Wound round the outside of a ceramic pot, this heater must give about 1,800 W from 230 V and bring the inside of the pot to 1,150 °C, working in air. The pot is 103 mm across and 142.5 mm high, and its wall can take a groove up to 2 mm deep of any pitch. The current comes through two 3 mm rods that stick out of the pot with their centres 3.5 and 137.3 mm above its underside, 10° either side of a common radius and each shifted 2 mm towards it; the heater's ends are joined along these rods, and 3,000 heaters are needed a year.

The wire has to run hotter than 1,150 °C in air, which calls for an iron-chromium-aluminium alloy.

At 1.1 mm diameter, 18.6 m gives 28.4 Ω (1.45 Ω·mm²/m × 18.6 m / 0.95 mm²), or 1,860 W cold. The surface is about 640 cm², so each square centimetre carries 2.9 W.

The coil has 59 turns less a 20° gap, at 2.2 mm pitch, which leaves 1.1 mm between turns. It climbs 129.7 mm and so fits between the two rods. Its centreline radius of 50.1 mm sinks the wire 0.85 mm below the pot's surface, with room to grow outward when hot.

Each end turns outward on a 2 mm radius and runs straight for 9 mm. It touches its rod all along, above the lower one and below the upper one, which gives the weld its length.

CAD program (build123d, mm):

```python
"""Element. z = 0 is the wire's centre at the coil's lower end, 5.55 mm above the pot's underside."""

from build123d import *

CARRIER_D = 103
WIRE_D, COIL_PITCH, COIL_TURNS, COIL_GAP, TAIL_R, TAIL_L = 1.1, 2.2, 59, 20, 2, 9  # 18.6 m of FeCrAl: 28.4 ohm cold
TRACK_DEPTH = 2
COIL_R = CARRIER_D / 2 - TRACK_DEPTH + WIRE_D / 2 + 0.05
COIL_ANGLE = 360 * COIL_TURNS - COIL_GAP
COIL_H = COIL_PITCH * COIL_ANGLE / 360

with BuildPart() as element:
    with BuildLine() as path:
        for k in range(COIL_TURNS):
            Helix(COIL_PITCH, min(COIL_PITCH, COIL_H - k * COIL_PITCH), COIL_R, center=(0, 0, k * COIL_PITCH))
        coil = path.wire()
        for end, heading in ((coil @ 0, -(coil % 0)), (coil @ 1, coil % 1)):
            out = Vector(end.X, end.Y).normalized()
            bend = TangentArc(end, end + (heading + out) * TAIL_R, tangent=heading)
            Line(bend @ 1, bend @ 1 + out * TAIL_L)
    with BuildSketch(path.wire() ^ 0):
        Circle(WIRE_D / 2)
    sweep(path=path.wire())

result = element.part
```
